In each foot of a toy robot this gear drives the axle at about 90 rpm through a clutch that must slip at 40 mN·m, to spare the teeth when a child holds the wheels. Along the axle from the middle of the gear case, a nylon pinion of 12 teeth, module 0.5 and profile shift +0.2, runs from 2 to 6 mm at a centre distance of 9.0 and must be slowed 2 to 1; a clutch ring fixed on the 2.8 mm axle has its face at 4.6, with eight radial dogs toward the gear, 0.5 high with 45 degree flanks, from 3.1 to 4.65 in radius. A coil spring, 5 across, stands on a clip at -2.9 and gives the needed 6.3 N when it is 5.4 long; 200,000 gears are needed a year.

Two to one from 12 teeth means 24. A profile shift of -0.2 balances the pinion's and keeps the centres at 9.0.

The gear is half of the clutch, so it runs loose on the axle, in a bore 0.06 larger in radius. Eight grooves in one face fit the dogs with 0.03 of play. The spring must be 5.4 long from -2.9, which puts its seat at 2.5. I start the gear at 2.0, so the seat becomes a pocket 0.5 deep that also centres the spring. When the clutch slips, the gear backs off by 0.5 and still meshes over 2.1 mm of the pinion.

At 40 mN·m the tooth force is 40/6 = 6.7 N. On the 2.1 that still mesh then, with a form factor of 0.3, that is 6.7/(2.1 x 0.5 x 0.3) = 21 MPa, which acetal carries. It also runs well against the nylon pinion. The gear is moulded with finished teeth and filled through its flat face, away from them.

CAD program (CadQuery, mm):

```python
"""Axle gear. Loose on the axle; a spring in its pocket holds its grooves on the dogs of the clutch ring."""

import math
import cadquery as cq

DRAFT = math.tan(math.radians(0.7))
SPRING_D = 5
MODULE = 0.5
WHEEL = 24
BACKLASH = 0.08
AXLE_R = 1.4
GEAR_PLANES = 1.5, 2, 6, 7.5  # along the axle; only the second is used here, where the pinion and this gear start
CLUTCH_X = 4.6
CLUTCH_R = 5
DOGS = 8
DOG_H = 0.5
SPRING_POCKET = 0.5


def pin(radius, z0, z1, draft=DRAFT):
    """A round boss or hole along the z axis: radius at z0, growing by its draft toward z1."""
    profile = [(0, z0), (radius, z0), (radius + draft * abs(z1 - z0), z1), (0, z1)]
    return cq.Workplane("XZ").polyline(profile).close().revolve(360, (0, 0), (0, 1))


def gear_teeth(teeth, shift, z0, z1, backlash=BACKLASH):
    """Involute teeth of 20 degrees; one stands on the x axis."""
    pitch, angle = MODULE * teeth / 2, math.radians(20)
    base, tip, root = pitch * math.cos(angle), pitch + MODULE * (0.95 + shift), pitch - MODULE * (1.2 - shift)
    radii = (root, (max(root, base) + pitch) / 2, (pitch + tip) / 2, tip)

    def involute(r):
        a = math.acos(min(base / r, 1))
        return math.tan(a) - a

    def half(r):
        thickness = math.pi * MODULE / 2 + 2 * shift * MODULE * math.tan(angle) - backlash
        return thickness / 2 / pitch + involute(pitch) - involute(r)

    def spot(r, way, k):
        a = k * math.tau / teeth + way * half(r)
        return r * math.cos(a), r * math.sin(a)

    outline = cq.Workplane("XY", origin=(0, 0, z0)).moveTo(*spot(root, -1, 0))
    for k in range(teeth):
        outline = (
            outline.spline([spot(r, -1, k) for r in radii[1:]], includeCurrent=True)
            .lineTo(*spot(tip, 1, k))
            .spline([spot(r, 1, k) for r in radii[-2::-1]], includeCurrent=True)
            .lineTo(*spot(root, -1, k + 1))
        )
    return outline.close().extrude(z1 - z0)


def clutch_dogs(play=0):
    """Radial ribs with flanks of 45 degrees. Under the spring's 6.3 N they let go at about 40 mN m, three times what the tyres grip with."""
    tip, foot = 0.1 + play, 0.2 + DOG_H + play
    low, high = CLUTCH_X - DOG_H - play, CLUTCH_X + 0.1
    x0, x1 = 3.1 - 5 * play, CLUTCH_R - 0.35 + 5 * play
    dog = (
        cq.Workplane("YZ", origin=(x0, 0, 0))
        .polyline([(tip, low), (foot + play, high), (-foot - play, high), (-tip, low)])
        .close()
        .extrude(x1 - x0)
    )
    return [dog.rotate((0, 0, 0), (0, 0, 1), k * 360 / DOGS) for k in range(DOGS)]


gear = gear_teeth(WHEEL, -0.2, GEAR_PLANES[1], CLUTCH_X)
for dog in clutch_dogs(0.03):
    gear = gear.cut(dog)
gear = gear.cut(pin(SPRING_D / 2 + 0.15, GEAR_PLANES[1] + SPRING_POCKET, 0))
gear = (
    gear.faces(">Z")
    .workplane(origin=(0, 0, CLUTCH_X))
    .cskHole(2 * (AXLE_R + 0.06), 2 * (AXLE_R + 0.36), 90)
)

result = gear
```
